Part wanted: a hand knob at the right end of a measuring machine's cross beam, for moving the carriage a little at a time.

It is mounted on a bought clutch that lets it stand still while the motor runs. Along the axis, from the clutch's rear end 2 mm in front of the beam's cover:
- 0 to 8 mm: collar, 21 mm diameter, with an M4 set screw at 4 mm that is tightened from the side;
- 8 to 21 mm: sleeve, 24 mm diameter, a press fit in the knob;
- 24 to 27 mm: collar, 21 mm diameter.

The operator pulls the knob 3 mm forward to engage it and turns with up to 0.3 N m. At the end of its travel the carriage's housing stops 80 mm from the knob's axis, and 25 mm must stay free for fingers. The front should be closed and smooth, as people brush past. 120 a year.

The finger gap allows a radius of 80 − 25 = 55 mm. A 75 mm knob uses 37.5 mm of it and leaves more than 40 mm free. At that radius 0.3 N m takes 8 N of finger force.

The knob is 32 mm long. Its first 12 mm are a 30 mm hub, which leaves a gap behind the rim for the fingers that pull it. The front edge is rounded to 8 mm, so nobody catches a sleeve or a hip on it.

From the rear, a 24 mm seat 21 mm deep takes the clutch sleeve, and a 22 mm hole goes on to 28 mm. That clears the clutch's end by 1 mm and leaves a closed front 4 mm thick. A 4.5 mm hole through the side of the hub leads to the set screw.

The shape is turned from a 6061-T6 slug, the side hole is drilled in a jig, and the knob is anodised black.

CAD program (FreeCAD, mm):

```python
"""X knob, standing on its rear: Z runs forward along the axis from the clutch's rear end."""

import math
import FreeCAD as App
import Part
from FreeCAD import Vector

UP = Vector(0, 0, 1)
RIGHT = Vector(1, 0, 0)
CLEARANCE = {2.5: 2.9, 3: 3.4, 4: 4.5, 5: 5.5, 6: 6.6, 8: 9}  # ISO 273, medium
LEAD_IN = 0.5
KNOB = (75, 32, 8)
HUB = (30, 12)
CLUTCH_D = 24
CLUTCH_COLLAR = 21
CLUTCH_Z = (8, 21)
CLUTCH_LONG = 27


def bore(shape, point, way, d, length):
    """A seat with a lead-in at its mouth."""
    seat = Part.makeCylinder(d / 2, length, point, way)
    lead_in = Part.makeCone(d / 2 + LEAD_IN, d / 2 - LEAD_IN, 2 * LEAD_IN, point, way)
    return shape.cut(seat).cut(lead_in)


def hand_knob(size):
    """The knob: hub, rim, the clutch's seat, and a way for the key to the clutch's set screw."""
    (d, long, edge), (hub, neck) = size, HUB
    corners = [(0, long), (0, 0), (hub / 2 - LEAD_IN, 0), (hub / 2, LEAD_IN), (hub / 2, neck), (d / 2 - 2, neck), (d / 2, neck + 2), (d / 2, long - edge)]
    points = [Vector(r, 0, z) for r, z in corners]
    round_end = Vector(d / 2 - edge, 0, long)
    round_mid = Vector(d / 2 - edge + edge * math.sqrt(0.5), 0, long - edge + edge * math.sqrt(0.5))
    edges = [Part.LineSegment(a, b).toShape() for a, b in zip(points, points[1:])]
    edges.append(Part.Arc(points[-1], round_mid, round_end).toShape())
    edges.append(Part.LineSegment(round_end, points[0]).toShape())
    knob = Part.Face(Part.Wire(edges)).revolve(Vector(0, 0, 0), UP, 360)

    knob = bore(knob, Vector(0, 0, 0), UP, CLUTCH_D, CLUTCH_Z[1])
    knob = knob.cut(Part.makeCylinder((CLUTCH_COLLAR + 1) / 2, CLUTCH_LONG + 1, Vector(0, 0, 0), UP))
    knob = knob.cut(Part.makeCylinder(CLEARANCE[4] / 2, hub, Vector(0, 0, CLUTCH_Z[0] / 2), RIGHT))
    return knob.removeSplitter()


result = hand_knob(KNOB)
Part.show(result)
```
